The starter battery of a bank mower stands on a shelf against a vertical steel wall. Something must keep it there when the machine leans over or hits a rut.

- Battery: 181 mm wide, 76 mm deep from the wall, 5.6 kg. The shelf carries its weight when upright, and a padded stop on the wall, just above the battery, keeps it from hopping up.
- Worst pull away from the wall: 3 g, or 165 N.
- Self-adhesive foam pads, 56 × 30 × 6 mm, go between: one at each end of the battery and two on its front, 45 mm either side of the middle. They work when squeezed by a third.
- The wall has two holes for M5 screws, 110 mm either side of the battery's middle.
- A cover closes the space 84.5 mm from the wall.
- One per machine, 150 a year.

One strip folded into a hat shape reaches round the battery and lands on both screw holes. Pads of 6 mm squeezed by a third are 4 mm thick, so the inside measures 181 + 8 = 189 mm by 76 + 4 = 80 mm. The strip is 30 mm wide to match the pads.

I use 2 mm S355, laser-cut and folded in four bends. At 3 g each front pad pushes with 82 N, 49 mm from the nearer leg. If the corners gave no help, the stress would be 82 × 49 / 20 mm³ = 200 MPa, well under yield. At 1 mm thick it would be four times that, and the strap would bend.

The outside lies 82 mm from the wall, 2.5 mm inside the cover. The feet run 10 mm past the centres of their 5.5 mm holes.

CAD program (CadQuery, mm):

```python
"""Battery strap, drawn lying on its feet: the wall is z = 0, y runs up it, and x = 0 is the battery's middle."""

import cadquery as cq

CLEAR = {3: 3.4, 4: 4.5, 5: 5.5, 6: 6.6, 8: 9, 10: 11, 12: 13, 16: 17}
BATTERY = (181, 76, 167)
STRAP_SCREWS = 110
STRAP_T = 2
STRAP_GAP = 4
FOAM = (56, 30, 6)

x, y, foot = BATTERY[0] / 2 + STRAP_GAP, BATTERY[1] + STRAP_GAP, STRAP_SCREWS + 10
near = [(foot, 0), (x, 0), (x, y), (-x, y), (-x, 0), (-foot, 0)]
far = [
    (-foot, STRAP_T),
    (-x - STRAP_T, STRAP_T),
    (-x - STRAP_T, y + STRAP_T),
    (x + STRAP_T, y + STRAP_T),
    (x + STRAP_T, STRAP_T),
    (foot, STRAP_T),
]

strap = (
    cq.Workplane("XZ")
    .polyline(near + far)
    .close()
    .extrude(FOAM[1] / 2, both=True)
    # inside of the bends, then outside
    .edges("|Y and (not (<Z or >Z or <X or >X))")
    .fillet(STRAP_T)
    .edges("|Y and (<Z or >Z) and (not (<X or >X))")
    .fillet(2 * STRAP_T)
)

screws = (
    cq.Workplane("XY")
    .pushPoints([(-STRAP_SCREWS, 0), (STRAP_SCREWS, 0)])
    .circle(CLEAR[5] / 2)
    .extrude(STRAP_T)
)

result = strap.cut(screws)
```
